- Two of these plates, side by side, form a stay that holds the guard ring around a propeller from the motor mount in its middle.
- Datum: r from the rotor axis, z up from the ring's seam.
- Inner end: a lug on the motor mount, 14 mm thick, with M5 bolts at (90, 127) and (140, 143).
- Outer end: a lug on the ring, also 14 mm thick, with M5 bolts at (592, 65) and (630, 55). The plate's end must clear the ring itself, whose inner wall leans out from r 635 at the seam toward r 638 at z 60, and rounds over, at a radius of 45 mm, to a flat top at that height.
- Load: the ring weighs about 4.5 kg and a stay carries a third of it. At 67 m/s² in a hard landing that makes 100 N at the outer end.
- The stay stands in the air that the propeller draws in. The blades reach r 610 and z 0.
- 32 a year.

Air comes down past the stay, so it should be thin from above and deep from the side. Two plates of 1.5 mm on either side of the 14 mm lugs block only 17 mm.

Bending is greatest at the motor mount: 100 N × 0.47 m = 47 N·m. The plates are 57 mm deep there, which gives the pair 1.6 cm³ and 29 MPa. 7075 sheet has plenty in hand, and a flat outline with plain holes is a laser job.

The plate runs level from the mount, then bends down to the ring in wide curves. Its lowest corner is at z 22, well above the blades. The outer end is cut on a slant to clear the ring: the 45 mm round has its centre at (681, 15), 47 mm from that edge, which leaves a gap of 2 mm.

Plates this thin would flutter or buckle singly over the 430 mm between the lugs. Three more 5.5 mm holes, at r 260, 380 and 500, take bolts with spacers, so no free length is much over 120 mm.

The model, in FreeCAD:

```python
"""Stay plate, laid flat: X is the brief's r, Y its z, and the thickness runs along Z."""

import math

import FreeCAD as App
import Part
from FreeCAD import Vector

CLEAR = {3: 3.4, 4: 4.5, 5: 5.5, 8: 9}
STAY_T = 1.5
STAY = [(82, 118, 5), (400, 118, 500), (620, 22, 3), (662, 62, 3), (420, 175, 600), (82, 175, 5)]
STAY_INNER, STAY_TIES, STAY_OUTER = [(90, 127), (140, 143)], [(260, 146), (380, 140), (500, 105)], [(592, 65), (630, 55)]
STAY_BOLTS = STAY_INNER + STAY_TIES + STAY_OUTER


def outline(corners):
    """A flat face from corners (u, v, radius)."""
    points = [Vector(u, v, 0) for u, v, radius in corners]
    arcs = []
    for i, (u, v, radius) in enumerate(corners):
        corner = points[i]
        to_previous = (points[i - 1] - corner).normalize()
        to_next = (points[(i + 1) % len(points)] - corner).normalize()
        half = to_previous.getAngle(to_next) / 2
        setback = radius / math.tan(half)
        bisector = (to_previous + to_next).normalize()
        start = corner + to_previous * setback
        middle = corner + bisector * (radius / math.sin(half) - radius)
        end = corner + to_next * setback
        arcs.append((start, middle, end))

    edges = []
    for i, (start, middle, end) in enumerate(arcs):
        edges.append(Part.Arc(start, middle, end).toShape())
        edges.append(Part.LineSegment(end, arcs[(i + 1) % len(arcs)][0]).toShape())
    return Part.Face(Part.Wire(edges))


face = outline(STAY)
thickness = STAY_T

piece = face.extrude(Vector(0, 0, thickness))
for x, y in STAY_BOLTS:
    piece = piece.cut(Part.makeCylinder(CLEAR[5] / 2, thickness + 2, Vector(x, y, -1)))

result = piece
Part.show(result)
```
